A long cover is wanted for the side of a robot's forearm, over leads that carry motor current.

Measure from the wrist's bend axis. The forearm's flat face is 74 mm wide and runs from 265 mm behind the axis to a round end 37 mm ahead. Four M4 threads, 10 mm deep, lie 127 and 258 mm behind the axis, 30 mm above and below centre. A foam gasket on the face is squeezed to 1 mm.

Underneath, a drum 32 mm across on the axis stands 11.5 mm off the face. Leads loop behind it, up to 10 mm off the face; at 5 mm off they reach 34 mm from centre, 55 mm behind the axis. The outside must stay within 20 mm of the face, because the arm passes close to fixtures and is knocked by students. The cover has to be earthed through its fastenings and shed dust. 1,000 a year for four years.

Earthing and knocks call for metal. The shape, a shallow tub with a round end and sunk screw places, would need a press tool or welding in sheet. Die casting gives it in one piece with thin walls, and 4,000 covers share the die; that cost has still to be checked.

The tub is 16 mm deep with 2.5 mm walls in A380. On the squeezed gasket it leaves 14.5 mm inside, above the 11.5 mm drum, and stands 17 mm off the face. Its sides lean 6 degrees, so it leaves the die easily, and the outer edge of the top is rounded by 4 mm, all round the sloping nose too. The scallops cut through this rounding and would leave sharp edges where students knock against the arm, so their edges have a 1.5 mm radius.

Sides 2.5 mm thick would be too close to the leads. At 5 mm off the face they would stand 34.5 - 4 x tan 6° = 34.1 mm from centre, 0.1 mm outside the leads, and the cover can turn on its screws. Their 0.25 mm of play, 65.5 mm from the middle of the four, grows to 0.25 x 137.5 / 65.5 = 0.5 mm where the leads reach widest. So from 12 mm ahead of the front screws to the bend axis the sides are thinned from within to 1.8 mm, up to 11 mm off the face, which leaves 0.8 mm, or 0.3 mm with the cover turned.

At each screw a scallop drops to a 2.5 mm floor, so short M4 screws reach the forearm. Serrated washers on these floors can bite through the paint for the earth. With only foam under the floors, screws tight enough for that would crush it well below 1 mm, and as it crept the earth joint would slacken. So each hole has a pad underneath, 8 mm across and 1 mm high, that stands on the forearm's metal and sets the squeeze. The gasket's designer is asked for 8.5 mm holes to let the pads through. The scallops open outward and hold no dirt. From 12 mm ahead of the axis the top slopes down, and its wall is 2.3 mm thick there. The front 164 mm has no screw and relies on the tub's stiffness.

CAD program (build123d, mm):

```python
"""Cable cover.

X runs ahead along the forearm and Y out from its face. The wrist's bend axis is at x = 615, z = 0.
The cover's open rim is drawn at y = 54, on the forearm's face; the pads under its screws lift it by 1 mm, and the gasket is squeezed to that.
"""

import math
from build123d import *

FOREARM_LENGTH = 615
LEFT_FACE = 54
COVER_FROM, COVER_HALF, COVER_DEEP, COVER_WALL = 350, 37, 16, 2.5
COVER_SCREWS = [(x, z) for x in (357, 488) for z in (-30, 30)]
CAST_EDGE = 1.5  # radius of the scallops' edges, which a hand meets
FOAM_SQUEEZED = 1  # the gasket under the rim, and so the height of the pads
LOOP_WALL = 1.8  # of the sides where the leads loop
WAYS = {"+X": Vector(1, 0, 0), "-X": Vector(-1, 0, 0), "+Y": Vector(0, 1, 0), "-Y": Vector(0, -1, 0), "+Z": Vector(0, 0, 1), "-Z": Vector(0, 0, -1)}


def across(axis, level):
    """The plane across an axis; its coordinates are (y, z), (x, z) or (x, y)."""
    return {"X": Plane.YZ.offset(level), "Y": Plane.XZ.offset(-level), "Z": Plane.XY.offset(level)}[axis]


def oblong(u0, u1, v0, v1, r=0):
    return [(u0, v0, r), (u1, v0, r), (u1, v1, r), (u0, v1, r)]


def outline(corners):
    """A face from corners (u, v, radius)."""
    with BuildSketch() as sketch:
        Polygon(*[c[:2] for c in corners], align=None)
        for u, v, r in corners:
            if r:
                fillet(sketch.vertices().sort_by_distance((u, v, 0))[0], r)
    return sketch.face()


def disc(d, centre=(0, 0)):
    return Face(Wire.make_circle(d / 2, Plane(origin=centre)))


def prism(axis, face, start, end, taper=0, edge=0):
    """A face across an axis, drawn from start to end with draft, its far edge rounded."""
    way = WAYS[("+" if end > start else "-") + axis]
    placed = across(axis, start) * face
    with BuildPart() as part:
        extrude(placed, abs(end - start), dir=way)
        if taper:
            sides = [f for f in part.faces() if abs(f.normal_at().dot(way)) < 0.5]
            draft(sides, Plane(origin=placed.center(), z_dir=way), taper)
        if edge:
            fillet(part.faces().sort_by(Axis((0, 0, 0), way))[-1].edges(), edge)
    return part.part


COVER_NOSE = FOREARM_LENGTH + COVER_HALF


def cover_outline(inset):
    half, nose = COVER_HALF - inset, COVER_NOSE - inset
    return outline([(COVER_FROM + inset, -half, 7 - inset), (nose, -half, half - 1), (nose, half, half - 1), (COVER_FROM + inset, half, 7 - inset)])


def cable_cover_body(inset):
    top, slope = LEFT_FACE + COVER_DEEP - inset, FOREARM_LENGTH + 12
    with BuildPart() as body:
        add(prism("Y", cover_outline(inset), LEFT_FACE, top + 1, 6))
        add(prism("Z", outline([(COVER_FROM - 5, LEFT_FACE - 5, 0), (slope + 30, LEFT_FACE - 5, 0), (slope + 30, top - 13.5, 0), (slope, top, 20), (COVER_FROM - 5, top, 0)]),
                  -50, 50), mode=Mode.INTERSECT)  # the flat top and the slope, with a soft bend between them
        fillet(body.edges().sort_by_distance((COVER_FROM, top, 0))[0], 4 - inset)  # this edge leads on round the top and the slope
        for x, z in COVER_SCREWS:  # scallops for the screw heads
            reach = 20 if x < COVER_FROM + 10 else 5 + inset
            low, high = sorted((z - math.copysign(5 + inset, z), z + math.copysign(20, z)))
            add(prism("Y", outline(oblong(x - reach, x + 5 + inset, low, high, 4 + inset)), LEFT_FACE, top + 1, -3), mode=Mode.SUBTRACT)
    return body.part


with BuildPart() as cover:
    add(cable_cover_body(0))
    fillet([cover.edges().sort_by_distance((x, LEFT_FACE + COVER_DEEP, z))[0] for x, z in COVER_SCREWS], CAST_EDGE)  # each edge leads on round its scallop
    add(prism("Y", cover_outline(0.5), LEFT_FACE, LEFT_FACE + COVER_WALL, 6, CAST_EDGE))  # the floors of the scallops, just inside the sides
    add(cable_cover_body(COVER_WALL), mode=Mode.SUBTRACT)
    add(prism("Y", outline(oblong(500, FOREARM_LENGTH, LOOP_WALL - COVER_HALF, COVER_HALF - LOOP_WALL, 3)), LEFT_FACE, LEFT_FACE + 10, 6, 0.5),
        mode=Mode.SUBTRACT)  # room for the leads
    for at in COVER_SCREWS:
        add(prism("Y", disc(8, at), LEFT_FACE, LEFT_FACE - FOAM_SQUEEZED, 1))  # pad that stands on the forearm, through the gasket
        add(prism("Y", disc(4.62, at), LEFT_FACE + COVER_WALL, LEFT_FACE - FOAM_SQUEEZED, 1), mode=Mode.SUBTRACT)

result = cover.part
```
